Four M8 cap screws hold a block of rigid foam down on an underwater vehicle, and under each head something must spread the load so that the foam isn't crushed. Each head sits in a flat-bottomed round well, 55 mm across and 30 mm deep; the foam's lift pulls on each screw with up to 190 N, besides the tightening. In one of the wells an 18 mm way for a cable and its plug runs down through the foam, its centre 18 mm from the screw's, and it must stay open; one design should fit all four wells, 400 pieces a year, in salt water.

Foam yields under a small hard head, so the plate fills as much of the well as it can. At 52 mm across it drops in with 1.5 mm to spare all round. With the hole and notch taken off, about 1,800 mm² still bear on the foam, and 190 N makes only 0.1 MPa. The tightening weighs more: at full torque an M8 stainless screw pulls with about 11 kN, which would press the foam with 6 MPa and bend the plate. So the screw's lock nut is tightened by only 1.5 N m beyond its own drag. That gives about 0.9 kN (1.5 N m over 0.2 x 8 mm), and with the lift 0.6 MPa at most, a small part of what foam for deep water bears.

A notch 18 mm wide, open to the rim, leaves the cable's way free. Its round end follows the way's edge and stops 9 mm from the centre, so 4.5 mm of metal remain beside the 9 mm screw hole. The other three wells don't need the notch but lose little by it, and one part number is simpler to stock. The plate is bonded to the well's floor with epoxy before its screw is tightened, or the turning head could drag the notch off the way.

It is laser cut from 3 mm sheet of 316, which is stiff enough to carry the load out from the head and needs no paint.

The part in CadQuery (millimetres):

```python
"""Float plate."""

import cadquery as cq

CLEAR = {2.5: 2.9, 3: 3.4, 4: 4.5, 5: 5.5, 6: 6.6, 8: 9, 10: 11}  # ISO 273 medium
BOLT_WELL = 55
FLOAT_PLATE_T, PLUG_WAY = 3, 18  # PLUG_WAY: the width of the cable's way, which its plug passes through

cable_way = (
    cq.Workplane("XY")
    .center(BOLT_WELL / 2, 0)
    .slot2D(BOLT_WELL - PLUG_WAY, PLUG_WAY)
    .extrude(FLOAT_PLATE_T)
)

plate = (
    cq.Workplane("XY")
    .circle(BOLT_WELL / 2 - 1.5)
    .circle(CLEAR[8] / 2)
    .extrude(FLOAT_PLATE_T)
    .cut(cable_way)
)

result = plate
```
